The housing under each motor of a spraying drone is open below and needs a lid that also cools the potted speed controller, 48 x 30 mm, which is glued to its inside and gives off an estimated 20 W. With x outward along the arm from the motor's axis, the housing is a 35 mm radius joined to a plan through (-49, ±20), (-14, ±30), (14, ±24) and (42, ±16) mm; its walls are 1.8 mm thick at the open edge, and M3 threads lie at (-30, ±20.5) and (23, ±19.5). A 63 g spray nozzle 197 mm long hangs by its 20 x 47 mm flange, the longer side across the arm, from two M3 screws at (0, ±18.5) on most of them. The arm is level in flight and hangs nose down in transport, in chemical spray and rotor wash; 18,000 a year.

Heat decides this lid, so it is aluminium, and at 18,000 a year a die casting brings fins and bosses with it. The plate is 2.5 mm thick and follows the given plan, drawn in by 0.4 to 0.5 mm.

Fourteen fins, 5 mm high at 6 mm pitch, add about 4,600 mm² to a face of about 4,800 mm², so the cooled surface roughly doubles where no nozzle hangs. Those at x = 0 and ±12 are 52 mm long. The others stop at 28 mm, which leaves room for the heads of the cover screws and, at x = ±6, for the bosses. A nozzle's flange shuts the air off from about 900 mm² of the face and 1,000 mm² of the fins' sides, so most lids cool with about 7,500 mm², 1.6 times the bare face.

Two 8 mm bosses rise to the fins' height. The nozzle's flange bears on them, and the M3 threads run 7.5 mm through boss and plate. At 52 mm long, the fins at x = ±6 would stand only 0.8 mm from the bosses, and die steel so thin would soon break. Stopped at 28 mm like the outer ones, they leave a gap of 2.6 mm; about three quarters of what this costs them lies under the flange, so most lids give up only about 100 mm² of cooled surface. A 2 mm weep hole lies just inside the wall at each end, so water drains with the arm level or hanging. The casting is powder-coated against the spray.

The model, in build123d:

```python
"""Pod cover. The speed controller's heat sink; its inner face lies on z = 0."""

import math
from build123d import *

M3_CLEAR = 3.4
POD_R = 35
POD_NECK = -49
POD_NOSE = 42
COVER_SCREWS = ((-30, 20.5), (-30, -20.5), (23, 19.5), (23, -19.5))
COVER_T, FIN_H, FIN_PITCH = 2.5, 5, 6
WEEP_X, WEEP_D = (38.6, -45), 2  # the cover drains at both ends
NOZZLE_SCREW_Y = 18.5
CUT = Mode.SUBTRACT
X = Vector(1, 0, 0)
Z = Vector(0, 0, 1)


def tan(degrees):
    return math.tan(math.radians(degrees))


def level(z, x=0, y=0):
    return Plane((x, y, z), x_dir=X, z_dir=Z)


def spin(profile, plane=Plane.XY, arc=360, mode=Mode.ADD):
    """Revolves (radius, height) points about the plane's normal; a third size rounds that corner."""
    with BuildSketch(Plane(plane.origin, x_dir=plane.x_dir, z_dir=-plane.y_dir)) as section:
        Polygon(*[point[:2] for point in profile], align=None)
        for r, z, radius in (point for point in profile if len(point) == 3):
            fillet(section.vertices().sort_by_distance((r, z, 0))[0], radius)
    revolve(section.sketch, Axis(plane.origin, plane.z_dir), arc, mode=mode)


def rod(d, start, end, plane=Plane.XY, taper=0, mode=Mode.ADD):
    """A round boss or hole along the plane's normal, d across at its start and narrowing toward its end."""
    spin([(0, start), (d / 2, start), (d / 2 - abs(end - start) * tan(taper), end), (0, end)], plane, mode=mode)


def inset(points, by):
    """An anticlockwise polygon with its edges moved inward, all alike or each by its own size."""
    by = by if isinstance(by, (list, tuple)) else [by] * len(points)
    lines = []
    for a, b, move in zip(points, [*points[1:], points[0]], by):
        inward = Z.cross(Vector(b) - Vector(a)).normalized()
        lines.append((inward, inward.dot(Vector(a)) + move))
    return [((c * n.Y - d * m.Y) / m.cross(n).Z, (d * m.X - c * n.X) / m.cross(n).Z) for (m, c), (n, d) in zip([lines[-1], *lines], lines)]


def stack(points, levels, plane=Plane.XY, mode=Mode.ADD):
    """Lofts a polygon through (height, inset) levels: drafted walls and chamfers."""
    sections = []
    for height, by in levels:
        with BuildSketch(plane.offset(height)) as section:
            Polygon(*inset(points, by), align=None)
        sections.append(section.sketch)
    loft(sections, ruled=True, mode=mode)


def oblong(x0, x1, y0, y1):
    return [(x0, y0), (x1, y0), (x1, y1), (x0, y1)]


POD_PLAN = [(POD_NECK, -20), (-14, -30), (14, -24), (POD_NOSE, -16), (POD_NOSE, 16), (14, 24), (-14, 30), (POD_NECK, 20)]


def pod_walls(levels, mode=Mode.ADD):
    """The pod's plan, round under the motor with a neck and a nose, through (height, inset) levels."""
    stack(POD_PLAN, levels, mode=mode)
    spin([(0, levels[0][0]), *[(POD_R - by, z) for z, by in levels], (0, levels[-1][0])], mode=mode)


machined = True

with BuildPart() as cover:
    pod_walls([(-COVER_T, 0.5), (0, 0.4)])
    for k in range(-7, 7):
        x, half = k * FIN_PITCH, 26 if k in (-2, 0, 2) else 14  # the two beside the bosses stop short, as the die needs steel between
        stack(oblong(x - 1.2, x + 1.2, -half, half), [(-COVER_T, 0), (-COVER_T - FIN_H, 0.4)])
    for side in (1, -1):
        rod(8, -COVER_T, -COVER_T - FIN_H, level(0, 0, side * NOZZLE_SCREW_Y), 4)
    if machined:
        for side in (1, -1):
            rod(3, -COVER_T - FIN_H, 0, level(0, 0, side * NOZZLE_SCREW_Y), mode=CUT)  # M3
        for x, y in COVER_SCREWS:
            rod(M3_CLEAR, -COVER_T, 0, level(0, x, y), mode=CUT)
        for x in WEEP_X:
            rod(WEEP_D, -COVER_T, 0, level(0, x), mode=CUT)

result = cover.part
```
